This piece bolts a servo motor to its machine and carries the front bearing. Measure from the mounting face, z = 0, with z rearward and angles counter-clockwise from the horizontal, seen from the rear.

The machine takes an IEC 72-1 number 63 flange: pilot 40 j6, four M5 screws on a 63 mm circle at 45°, with 9 mm washers on our side. Behind, at z = 9, comes a housing with a 49 H7 bore and four M3 threads on a 55 mm circle, at 30° and every 90°. Their M3 x 12 cap screws come from the front and must not touch the machine.

The bearing is 28 mm outside and lies from z = 10.5 to 18.5. Its outer ring must slide. In front of it sit a wave washer, 1.4 mm when fitted, and a 0.5 mm shim. The load is 194 N radially and 70 N forward. An 11.95 mm shaft passes through, and a 12 x 24 x 7 seal may be added later.

Dust must stay out of the housing joint. Width limit 62 mm; 6,000 a year.

Bosses and pockets on both sides, at 6,000 a year, point to a die casting in A380. The fits are then turned: pilot, spigot, bearing seat and seal recess.

The square is 55 mm, just enough to carry the M5 washers, and 9 mm thick. M3 heads are 3 mm high, so counterbores of 3.5 mm sink them below the mounting face.

The bearing seat is 28.01 mm, which lets the outer ring slide. Its floor is at z = 8.6, which leaves exactly the washer's and the shim's height. The seal recess is 24 mm across and ends at z = 7, so 1.6 mm of metal parts the two.

A ring-shaped pocket runs between the bearing boss and the spigot, down to 2.5 mm behind the mounting face, so there is no thick lump to shrink and turn porous. The 48.97 mm spigot has a groove for a 1.5 mm O-ring.

The part in FreeCAD (millimetres):

```python
"""Front flange."""

from math import cos, radians, sin, tan
import FreeCAD as App
import Part
from FreeCAD import Vector

FRAME = 55
STOCK = 0.5  # machining stock on the die castings
OUTER_DRAFT, INNER_DRAFT = 1, 2.5
LEAD_IN = 0.5
SPIGOT_H, SPIGOT_PLAY = 5, 0.03
GLAND_W = 2
GLAND_DEPTH = 1.15
GLAND_FROM = 1.5
SCREW_PCD = 55
M3_CLEAR = 3.4
FLANGE_T, FLANGE_R = 9, 3.5
PILOT_D, PILOT_H = 40, 2.5
MOUNT_PCD, MOUNT_D = 63, 5.8
FLANGE_SCREW_ANGLE, COUNTERBORE_D, COUNTERBORE_H = 30, 5.8, 3.5
SEAL_D, SEAL_AT = 24, 7  # seat for a DIN 3760 lip seal 12 x 24 x 7, whose lip finds the land either way round
SHAFT_HOLE_D = 13
FRONT_BOSS_D, RING_POCKET_D, FLANGE_WEB = 32, 44, 2.5
CORE_R, CORE_D, CORE_ANGLE = 28, 3.8, 58.5  # cored pockets in the joint face
FRONT_BEARING, FRONT_BEARING_AT = (12, 28, 8, 17.1), 10.5
SEAT_SLIDE = 0.01
WAVE_H = 1.4
SHIM_T = 0.5
FRONT_BORE_D = 49


def polar(radius, angle):
    return radius * cos(radians(angle)), radius * sin(radians(angle))


def lean(height, draft):
    return height * tan(radians(draft))


MOUNT_HOLES = [polar(MOUNT_PCD / 2, 45 + 90 * k) for k in range(4)]
FLANGE_SCREWS = [polar(SCREW_PCD / 2, FLANGE_SCREW_ANGLE + 90 * k) for k in range(4)]


def outline(points, radii=None):
    """A closed face through points of radius and height; radii rounds the corners of those numbers."""
    radii = radii or {}
    corners = [Vector(r, 0, z) for r, z in points]
    bends = []
    for k, corner in enumerate(corners):
        if k not in radii:
            bends.append((corner,))
            continue
        back = (corners[k - 1] - corner).normalize()
        ahead = (corners[(k + 1) % len(corners)] - corner).normalize()
        half = back.getAngle(ahead) / 2
        reach = radii[k] / tan(half)
        middle = corner + (back + ahead).normalize() * (radii[k] / sin(half) - radii[k])
        bends.append((corner + back * reach, middle, corner + ahead * reach))
    edges = []
    for k, bend in enumerate(bends):
        edges.append(Part.LineSegment(bends[k - 1][-1], bend[0]).toShape())
        if len(bend) == 3:
            edges.append(Part.Arc(*bend).toShape())
    return Part.Face(Part.Wire(edges))


def turn(face):
    """The face revolved about the shaft axis."""
    return face.revolve(Vector(0, 0, 0), Vector(0, 0, 1), 360)


def square(z, inset):
    """The rounded square of the flange at height z, drawn in by inset."""
    c = FRAME / 2 - FLANGE_R
    centres = [(c, c), (-c, c), (-c, -c), (c, -c)]
    arcs = [Part.makeCircle(FLANGE_R - inset, Vector(x, y, z), Vector(0, 0, 1), 90 * k, 90 * k + 90)
            for k, (x, y) in enumerate(centres)]
    edges = []
    for k, arc in enumerate(arcs):
        following = arcs[(k + 1) % 4]
        edges += [arc, Part.LineSegment(arc.Vertexes[-1].Point, following.Vertexes[0].Point).toShape()]
    return Part.Wire(edges)


def spigot_profile(bore):
    """Radius and height of a spigot for that bore, from its root to its end, with the O-ring groove."""
    r, root = (bore - SPIGOT_PLAY) / 2, bore / 2 - GLAND_DEPTH
    return [(r, 0), (r, GLAND_FROM), (root, GLAND_FROM), (root, GLAND_FROM + GLAND_W), (r, GLAND_FROM + GLAND_W), (r, SPIGOT_H - 0.7), (r - 0.4, SPIGOT_H)]


FRONT_SEAT_AT = FRONT_BEARING_AT - WAVE_H - SHIM_T
FRONT_BOSS_AT = FRONT_BEARING_AT + FRONT_BEARING[2] + LEAD_IN
FRONT_SEAT_R = (FRONT_BEARING[1] + SEAT_SLIDE) / 2
PILOT_PROFILE = [(PILOT_D / 2 - 0.3, -PILOT_H), (PILOT_D / 2, 0.3 - PILOT_H), (PILOT_D / 2, 0)]
FRONT_SEAT_PROFILE = [(FRONT_SEAT_R + LEAD_IN, FRONT_BOSS_AT), (FRONT_SEAT_R, FRONT_BOSS_AT - LEAD_IN), (FRONT_SEAT_R, FRONT_SEAT_AT), (SHAFT_HOLE_D / 2, FRONT_SEAT_AT)]
SEAL_PROFILE = [(SEAL_D / 2 + LEAD_IN, -PILOT_H), (SEAL_D / 2, LEAD_IN - PILOT_H), (SEAL_D / 2, SEAL_AT), (SHAFT_HOLE_D / 2 + LEAD_IN, SEAL_AT), (SHAFT_HOLE_D / 2, SEAL_AT + LEAD_IN)]


def flange_casting():
    """The front flange as it leaves the die, parted at the back of its square."""
    parting, spigot_end, boss_end = FLANGE_T + STOCK, FLANGE_T + SPIGOT_H + STOCK, FRONT_BOSS_AT + STOCK
    nose, spigot_r, seat_r, seal_r = -PILOT_H - STOCK, FRONT_BORE_D / 2 + STOCK, FRONT_SEAT_R - STOCK + 0.2, SEAL_D / 2 - STOCK + 0.2
    plate = Part.makeLoft([square(parting, 0), square(-STOCK, lean(FLANGE_T + 2 * STOCK, OUTER_DRAFT))], True, True)
    body = turn(outline([(0, nose), (PILOT_D / 2 + STOCK - 0.1, nose), (PILOT_D / 2 + STOCK + 0.1, 0), (spigot_r + 0.1, parting - 1), (spigot_r - 0.1, spigot_end),
                         (FRONT_BOSS_D / 2 + 2, spigot_end), (FRONT_BOSS_D / 2 + 2, boss_end), (0, boss_end)]))
    casting = plate.fuse(body).removeSplitter()
    pocket = [(FRONT_BOSS_D / 2, boss_end), (FRONT_BOSS_D / 2 + lean(boss_end - FLANGE_WEB, INNER_DRAFT), FLANGE_WEB),
              (RING_POCKET_D / 2 - lean(boss_end - FLANGE_WEB, INNER_DRAFT), FLANGE_WEB), (RING_POCKET_D / 2, boss_end)]
    casting = casting.cut(turn(outline(pocket, radii={1: 1, 2: 1})))
    seat = [(0, boss_end), (seat_r, boss_end), (seat_r - lean(boss_end - FRONT_SEAT_AT, INNER_DRAFT), FRONT_SEAT_AT + STOCK), (0, FRONT_SEAT_AT + STOCK)]
    casting = casting.cut(turn(outline(seat, radii={2: 0.8})))
    recess = [(0, nose), (seal_r, nose), (seal_r - lean(SEAL_AT - nose, INNER_DRAFT + 1), SEAL_AT - STOCK), (0, SEAL_AT - STOCK)]
    casting = casting.cut(turn(outline(recess, radii={2: 0.8})))
    cores = []
    for x, y in MOUNT_HOLES:
        cores.append(Part.makeCone(MOUNT_D / 2 - 0.25, MOUNT_D / 2 - 0.25 - lean(parting + STOCK, INNER_DRAFT), parting + STOCK, Vector(x, y, -STOCK)))
    for x, y in FLANGE_SCREWS:
        cores.append(Part.makeCone(COUNTERBORE_D / 2 - 0.25, COUNTERBORE_D / 2 - 0.45, COUNTERBORE_H + STOCK - 0.3, Vector(x, y, -STOCK)))
        cores.append(Part.makeCone(M3_CLEAR / 2 - 0.05, M3_CLEAR / 2 - 0.3, parting + STOCK, Vector(x, y, -STOCK)))
    for k in range(4):
        x, y = polar(CORE_R, CORE_ANGLE + 90 * k)
        cores.append(Part.makeCone(CORE_D / 2 - lean(parting - FLANGE_WEB, INNER_DRAFT), CORE_D / 2, parting - FLANGE_WEB, Vector(x, y, FLANGE_WEB)))
    for core in cores:
        casting = casting.cut(core)
    return casting


turned = [*PILOT_PROFILE, (FRAME, 0), (FRAME, FLANGE_T), *[(r, FLANGE_T + h) for r, h in spigot_profile(FRONT_BORE_D)],
          (FRONT_BOSS_D / 2 + 3, FLANGE_T + SPIGOT_H), (FRONT_BOSS_D / 2 + 3, FRONT_BOSS_AT), *FRONT_SEAT_PROFILE, *SEAL_PROFILE[::-1]]
flange = flange_casting().common(turn(outline(turned)))
for x, y in MOUNT_HOLES:
    flange = flange.cut(Part.makeCylinder(MOUNT_D / 2, FLANGE_T, Vector(x, y, 0)))
for x, y in FLANGE_SCREWS:
    flange = flange.cut(Part.makeCylinder(M3_CLEAR / 2, FLANGE_T, Vector(x, y, 0)))
    flange = flange.cut(Part.makeCylinder(COUNTERBORE_D / 2, COUNTERBORE_H, Vector(x, y, 0)))

result = flange.removeSplitter()
Part.show(result)
```
